Left side of the machine's base, between the nose (y = −495) and the rear panel (y = 523), both 115 high. Datum in mm: outer face x = 0, inward positive; underside z = 0; bridge middle y = 0.

- Column, outside: M6 at y ±17, ±83, z 23 and 103, into 10 × 6 nut bars slid in from the rear; 6 mm pins at y ±68, z 9.
- Cross bars, 30 wide: undersides z 90, M5 at x 38, y −480, −40, 400, each ±7.5. Two hang lower from x 47 inward.
- Deck: M5, x 38, y 450, 475, 500.
- Tray: z 6, M4, x 54, y −400, 20, 470.
- Feet: M8, x 48, y −430, 360.
- Panel: M4, x 18, z 27, 99.
- Earth: M4 inside, y −290, z 27.
- Openings: leads 84 × 26, y 0, z 55; D-sub, y −135, z 60.

Bridge 180 N, bar end 160 N, foot 450 N. Indoors; 150 yearly.

Almost everything here runs the full length, so an extruded section does most of the work. I saw 6063 profile to 1,018 mm and anodise it after machining.

The section is 30 mm wide with two hollow chambers. T-slots at z 23 and 103, 11 mm wide behind a 2 mm lip, take the nut bars. Two 6 mm ledges carry the tray and the bars. A bar end puts 160 N on its screw line, 8 mm from the wall: 160 × 8 / (30 × 6² / 6) = 7 MPa. The upper ledge stops at x 46, clear of the hanging bars.

The lower chamber starts only at x 14, so the pins' seats stay in solid metal. They are reamed to 5.97 mm for a press fit.

Windows are routed, and holes are drilled, reamed and tapped in a jig. The D-sub opening goes right through, with its two M3 threads in the outer wall.

CAD program (FreeCAD, mm):

```python
"""Left base side."""

import FreeCAD as App
import Part
from FreeCAD import Vector

TABLE = 670
BASE_W, BASE_H, FOOT_H = 700, 115, 25
BASE_Z = TABLE + FOOT_H
BASE_FRONT, BASE_REAR = -495, 523
SIDE_W, WALL = 30, 3
LEDGE_W, LEDGE_T = 16, 6
LEDGE_X = BASE_W / 2 - SIDE_W - LEDGE_W / 2
TRAY_LEDGE_W = 30
TRAY_SCREW_X = BASE_W / 2 - SIDE_W - TRAY_LEDGE_W + 6
SLOT_OPEN, SLOT_LIP, SLOT_W, SLOT_DEPTH = 6.6, 2, 11, 8.6
SLOT_HEIGHTS, TOP_SLOT = (23, 103), 18
SIDE_PORTS = (27, 99)
FOOT_INSET, FOOT_Y = 48, (-430, 360)
DECK_Z = 809
DECK_SCREW_Y = (450, 475, 500)
SOLE_T = 4
MEMBER_H = 20
MEMBER_Y = (-480, -40, 400)
MEMBER_SCREWS = 15
DECK_SEAT = DECK_Z - SOLE_T
MEMBER_Z = DECK_SEAT - MEMBER_H
TRAY_SCREW_Y = (-400, 20, 470)
DSUB_CUT, DSUB_SCREWS, SOCKET_Z = (20, 11), 25, 60
DSUB_Y = {1: (-392, -336), -1: (-135,)}
CABLE_WINDOW, CABLE_WINDOW_Z = (84, 26), 750
SIDE_EARTH = (-290, 27)
LANDING_D, LANDING_Y, LANDING_Z, LANDING_DEPTH = 6, (-68, 68), 9, 9  # two pins in each base side carry and square the bridge
DOWEL_PRESS = 0.03
PITCH = {3: 0.5, 4: 0.7, 5: 0.8, 6: 1, 8: 1.25, 12: 1.75}
UP = Vector(0, 0, 1)
DOWN = Vector(0, 0, -1)
RIGHT = Vector(1, 0, 0)
BACK = Vector(0, 1, 0)
FRONT = Vector(0, -1, 0)


def pair(spacing, middle=0):
    return middle - spacing / 2, middle + spacing / 2


def edges_along(shape, way):
    """The straight edges of a box that run in the given direction."""
    return [e for e in shape.Edges if abs(e.tangentAt(e.FirstParameter).dot(way)) > 0.9]


def patch(xs, zs, r=0):
    """A rectangle of the section, between two x and two z, over the full length."""
    box = Part.makeBox(xs[1] - xs[0], BASE_REAR - BASE_FRONT, zs[1] - zs[0], Vector(xs[0], BASE_FRONT, zs[0]))
    return box.makeFillet(r, edges_along(box, BACK)) if r else box


def rod(d, points, way, length):
    return [Part.makeCylinder(d / 2, length, Vector(*p), way) for p in points]


def tapped(d, points, way, depth, blind=False):
    """A thread at its major diameter. A blind one is drilled three pitches further."""
    tools = rod(d, points, way, depth)
    if blind:
        tools += rod(d - PITCH[d], points, way, depth + 3 * PITCH[d])
    return tools


def dowelled(d, points, way, depth):
    """A blind seat for a dowel that goes so deep: reamed 1 deeper, and drilled a little further."""
    return rod(d, points, way, depth + 1) + rod(round(d - 0.2, 1), points, way, depth + 1.6)


def window(size, r, points, depth):
    """A milled opening toward +x, its first size along y."""
    tools = []
    for x, y, z in points:
        box = Part.makeBox(depth, size[0], size[1], Vector(x, y - size[0] / 2, z - size[1] / 2))
        tools.append(box.makeFillet(r, edges_along(box, RIGHT)))
    return tools


def tee_slots(points, turn):
    """T-slots of a section; at a turn of 0 they open toward -x."""
    tools = []
    for x, z in points:
        place = App.Placement(Vector(x, 0, z), App.Rotation(FRONT, turn)).toMatrix()
        tools.append(patch((0, SLOT_LIP), pair(SLOT_OPEN)).transformed(place))
        tools.append(patch((SLOT_LIP, SLOT_DEPTH), pair(SLOT_W)).transformed(place))
    return tools


hand = -1

ledge, ledge_x, inward = MEMBER_Z - BASE_Z, hand * (LEDGE_X - BASE_W / 2), Vector(-hand, 0, 0)

# The section, with the corner at the tray ledge left square
side = patch((-SIDE_W, 0), (0, BASE_H))
corners = [e for e in edges_along(side, BACK) if e.CenterOfMass.x > -1 or e.CenterOfMass.z > 1]
side = side.makeFillet(1, corners)
ledges = [
    patch((-SIDE_W - width, 1 - SIDE_W), (top - LEDGE_T, top))
    for top, width in ((LEDGE_T, TRAY_LEDGE_W), (ledge, LEDGE_W))
]
side = side.multiFuse(ledges).removeSplitter()
hollows = [
    patch((WALL - SIDE_W, -WALL), (32, 94), 2),
    patch((WALL - SIDE_W, -14), (8, 22), 2),
]
hollows += tee_slots([(0, z) for z in SLOT_HEIGHTS], 180)
hollows += tee_slots([(-TOP_SLOT, BASE_H)], -90)
side = side.cut(hollows).removeSplitter()
side = side.mirror(Vector(0, 0, 0), RIGHT)

# Holes and windows
holes = tapped(5, [(ledge_x, y, ledge) for m in MEMBER_Y for y in pair(MEMBER_SCREWS, m)], DOWN, LEDGE_T)
holes += tapped(5, [(ledge_x, y, ledge) for y in DECK_SCREW_Y], DOWN, LEDGE_T)
holes += tapped(4, [(hand * (TRAY_SCREW_X - BASE_W / 2), y, 0) for y in TRAY_SCREW_Y], UP, LEDGE_T)
holes += tapped(8, [(-hand * FOOT_INSET, y, 0) for y in FOOT_Y], UP, LEDGE_T)
holes += tapped(4, [(-hand * TOP_SLOT, BASE_REAR, z) for z in SIDE_PORTS], FRONT, 10, True)
holes += tapped(4, [(-hand * SIDE_W, *SIDE_EARTH)], Vector(hand, 0, 0), 8, True)
holes += dowelled(LANDING_D - DOWEL_PRESS, [(0, y, LANDING_Z) for y in LANDING_Y], inward, LANDING_DEPTH)
holes += window(CABLE_WINDOW, 6, [(0, 0, CABLE_WINDOW_Z - BASE_Z)], SIDE_W)
holes += window(DSUB_CUT, 4.5, [(0, y, SOCKET_Z) for y in DSUB_Y[hand]], SIDE_W)
holes += tapped(3, [(0, y, SOCKET_Z) for m in DSUB_Y[hand] for y in pair(DSUB_SCREWS, m)], inward, WALL)  # D-sub 9

result = side.cut(holes).removeSplitter()
Part.show(result)
```
